- Covers the outer side and upper run of a robot's front right track, against thrown stones and mud.
- Datum: the pod's pivot, in the belt's middle plane; x toward the nose, z up, "out" away from the body.
- Three fixed posts end 132 mm out, at (x, z) = (-150, 0), (183, 25) and (183, -75), each for an M10 screw.
- Belt: edge 115 mm out. Its upper run rises from z = 70 at x = -357 to z = 161 at x = 344.
- The guard rocks with the pod, ±20°. The body's floor is at z = 305, and its sill, with screw heads, 81 mm inboard.
- The robot's width allows 235 mm outward.
- Load: a 300 N push down on top; nobody steps on it.
- 20 a year.

One folded sheet can make both the side and the roof, so no weld seam faces the mud. It is 3 mm S235, laser-cut, bent along four lines and powder-coated.

The skirt lies flat on the posts, with its inner face 17 mm off the belt's edge. Above the screws it steps out to 150 mm, leans back in and turns over the belt by a chamfer; the creases stiffen it. The roof rises 1 in 10 toward the nose, close to the belt's slope, and leaves at least 60 mm for mud. It ends 78 mm inboard, just clear of the sill's screw heads.

The roof's rear end, at x = -455, is the critical spot. With the nose 20° down it swings up to z = 287, 18 mm under the floor.

A 300 N push over the belt's middle bends the 512 mm crease, 150 mm out, with 45 N m, or 59 MPa. Stress near the posts is higher, which is why it is no step.

The model, in FreeCAD:

```python
"""Front right guard."""

import math
import FreeCAD as App
import Part
from FreeCAD import Vector

CLEAR = {3: 3.4, 4: 4.5, 5: 5.5, 6: 6.6, 8: 9, 10: 11, 12: 13.5, 16: 17.5}
BEND_RADIUS = 1.5
GUARD_THICK, GUARD_RISE = 3, 0.1
GUARD_CREASES = [(135, 40), (150, 58), (135, 150), (95, 185)]  # out and height over the pivot


def height(a, b, x):
    """The height at x of the line through a and b."""
    return a[1] + (b[1] - a[1]) * (x - a[0]) / (b[0] - a[0])


def normal_of(corners):
    return sum((p.cross(q) for p, q in zip(corners, corners[1:] + corners[:1])), Vector()).normalize()


def sides(corners):
    return list(zip(corners, corners[1:] + corners[:1]))


def meets(corners, a, b):
    """The number of the side that runs from a to b, if there is one."""
    return next((n for n, (p, q) in enumerate(sides(corners)) if (p - a).Length + (q - b).Length < 0.01), None)


def fold(facets, thick, out):
    """A sheet folded over flat facets, which give its outer skin; out is the way that the first one faces.
    Each further facet is bent from the one before it."""
    inside = BEND_RADIUS * thick
    if normal_of(facets[0]).dot(out) < 0:
        facets[0].reverse()
    back, bends = [[0] * len(f) for f in facets], []
    for k in range(1, len(facets)):
        j = k - 1
        if any(meets(facets[k], a, b) is not None for a, b in sides(facets[j])):
            facets[k].reverse()
        for m, (a, b) in enumerate(sides(facets[j])):
            n = meets(facets[k], b, a)
            if n is not None:
                first, second = normal_of(facets[j]), normal_of(facets[k])
                angle, convex = first.getAngle(second), first.cross(second).dot(b - a) > 0
                skin = inside + thick if convex else inside
                back[j][m] = back[k][n] = skin * math.tan(angle / 2)
                bends.append((j, m, k, n, math.degrees(angle), skin if convex else -skin))

    solids, edges = [], []
    for facet, setback in zip(facets, back):
        normal, corners = normal_of(facet), []
        lines = []
        for (a, b), s in zip(sides(facet), setback):
            u = (b - a).normalize()
            lines.append((a + normal.cross(u) * s, u))
        for (p, u), (q, v) in zip(lines[-1:] + lines[:-1], lines):
            turn = u.cross(v).dot(normal)
            corners.append(p + u * ((q - p).cross(v).dot(normal) / turn))
        face = Part.Face(Part.makePolygon(corners + corners[:1]))
        solids.append(face.extrude(normal * -thick))
        edges.append(sides(corners))

    for j, m, k, n, angle, skin in bends:
        (a, b), (d, c), normal = edges[j][m], edges[k][n], normal_of(facets[j])
        way = (b - a).normalize()
        start = a + way * max(0, (c - a).dot(way))
        end = b + way * min(0, (d - b).dot(way))
        section = Part.Face(Part.makePolygon([start, end, end - normal * thick, start - normal * thick, start]))
        solids.append(section.revolve(start - normal * skin, way if skin > 0 else way * -1, angle))
    return solids[0].multiFuse(solids[1:], 1e-4).removeSplitter()


sy = -1

skirt = [(-234, 40), (275, 40), (313, -124), (126, -150)]  # x, height
step = (-240, 272)  # the x of its two ends
band = [(-240, 66), (-244, 66), (-244, 58), (-330, 58), (-478, 120), (-484, 150), (150, 150), (235, 112)]  # like the skirt
top_xs = (-455, 75)  # like the step
top = [(72, -45), (10, -78), (-440, -78), (-455, -45)]  # x, out
posts = [(-150, 0), (183, 25), (183, -75)]  # x, z
(foot, low), (ledge, band_low), (brow, band_top), (crown, high) = GUARD_CREASES


def spot(x, out, up):
    return Vector(x, sy * out, up + GUARD_RISE * x)


ledge_line = [spot(x, ledge, band_low) for x in step]
brow_line = [spot(x, brow, band_top) for x, up in band if up == band_top]
crown_line = [spot(x, crown, high) for x in top_xs]
cover = fold([[spot(x, foot, up) for x, up in skirt],
              [spot(skirt[0][0], foot, low), spot(skirt[1][0], foot, low), *ledge_line[::-1]],
              [*(spot(x, height((band_low, ledge), (band_top, brow), up), up) for x, up in band), *ledge_line[::-1]],
              [*brow_line, *crown_line[::-1]],
              [*crown_line, *(spot(x, out, high) for x, out in top)]], GUARD_THICK, Vector(0, sy, 0))

# A hole along the shank of each screw
for x, z in posts:
    cover = cover.cut(Part.makeCylinder(CLEAR[10] / 2, GUARD_THICK + 1.5,
                                        Vector(x, sy * (foot + 0.5), z), Vector(0, -sy, 0)))

result = cover
Part.show(result)
```
